Each crank axle of a small walking toy carries a gear at its middle, which can slide. This part keeps the gear in place from one side; there are four per toy, 800,000 a year. Distances run outward from the gear's hub face.
- Axle: 2.5 mm hexagon bar, 2.89 mm over corners.
- Gear hub: on one of its faces, bears only on a rim from 5.4 to 7.0 mm diameter.
- Frame: inner face at 24.3 mm, with a 6.25 mm hole that a 0.3 mm chamfer widens to 6.85 mm at that face.
- A crank hub fills that hole from 25.9 mm outward. It is pushed on last and has a 4.2 mm funnel, so the bare axle end must be held near the centre.
- The gearbox wall is 5.5 mm from the axle's centre.
- End play about 0.25 mm; side thrust is slight.

A cut length of tube would space the gear, but it would leave the axle's free end hanging in a 6.25 mm hole. So the sleeve has a nose, and moulding in ABS gives that shape at no extra step.

The body is 24.05 mm long, the 24.3 mm gap less 0.25 mm of play. It is 7 mm across at the middle and about 6.7 mm at the ends, so it bears on the hub's rim outside 5.4 mm.

The nose is 6 mm across and enters the frame by about 1.5 mm, stopping just short of the crank hub. It keeps the bar well inside the hub's 4.2 mm funnel. After about 0.25 mm of play it meets the crank hub. That hub turns with the axle, and the loose sleeve can turn with it, so the slight thrust does no harm there. If the axle's own play has carried that hub outward, the frame stops the body instead: the 6.7 mm end sinks only 0.07 mm into the hole's 6.85 mm mouth before the chamfer catches it, so the play stays within about 0.32 mm.

The bore is long and thin, so two core pins meet at the middle. It is 3.1 mm there, clear of the hexagon's corners, and widens toward both ends so that the pins draw. The sleeve lies loose on the axle.

CAD program (CadQuery, mm):

```python
"""Sleeve. Its nose points along z; z = 0 is the middle of its body, whose end at z = -12.025 meets the gear's hub face."""

from math import radians, tan
import cadquery as cq

FINE_DRAFT = 0.7  # degrees; on hubs, ribs and core pins
LEAD = 0.3  # lead-in chamfer
PLAY = 0.25  # running clearance, on a diameter and at each face
BODY_Y = 27  # the frame's inner face, from the gear's middle
DISC_HUB_D = 6
SLEEVE_D, SLEEVE_BORE = 7, 3.1
SLEEVE_NOSE = 1.5  # enters the frame, and centres the bare axle for the crank hub
AXLE_GEAR_HUB_W = 5.4
SLEEVE_L = BODY_Y - PLAY - AXLE_GEAR_HUB_W / 2

shoulder, tip = SLEEVE_L / 2, (SLEEVE_L + PLAY) / 2 + SLEEVE_NOSE
slope = tan(radians(FINE_DRAFT))
end_r = SLEEVE_D / 2 - shoulder * slope
nose_r = DISC_HUB_D / 2 - (tip - shoulder - LEAD) * slope

# Half section, as (radius, z): the body narrows and the bore widens from the middle to both ends
result = (
    cq.Workplane("XZ")
    .polyline(
        [
            (SLEEVE_BORE / 2, 0),
            (SLEEVE_BORE / 2 + shoulder * slope, -shoulder),
            (end_r, -shoulder),
            (SLEEVE_D / 2, 0),
            (end_r, shoulder),
            (DISC_HUB_D / 2, shoulder),
            (nose_r, tip - LEAD),
            (nose_r - LEAD, tip),
            (SLEEVE_BORE / 2 + tip * slope, tip),
        ]
    )
    .close()
    .revolve(360, (0, 0, 0), (0, 1, 0))
)
```
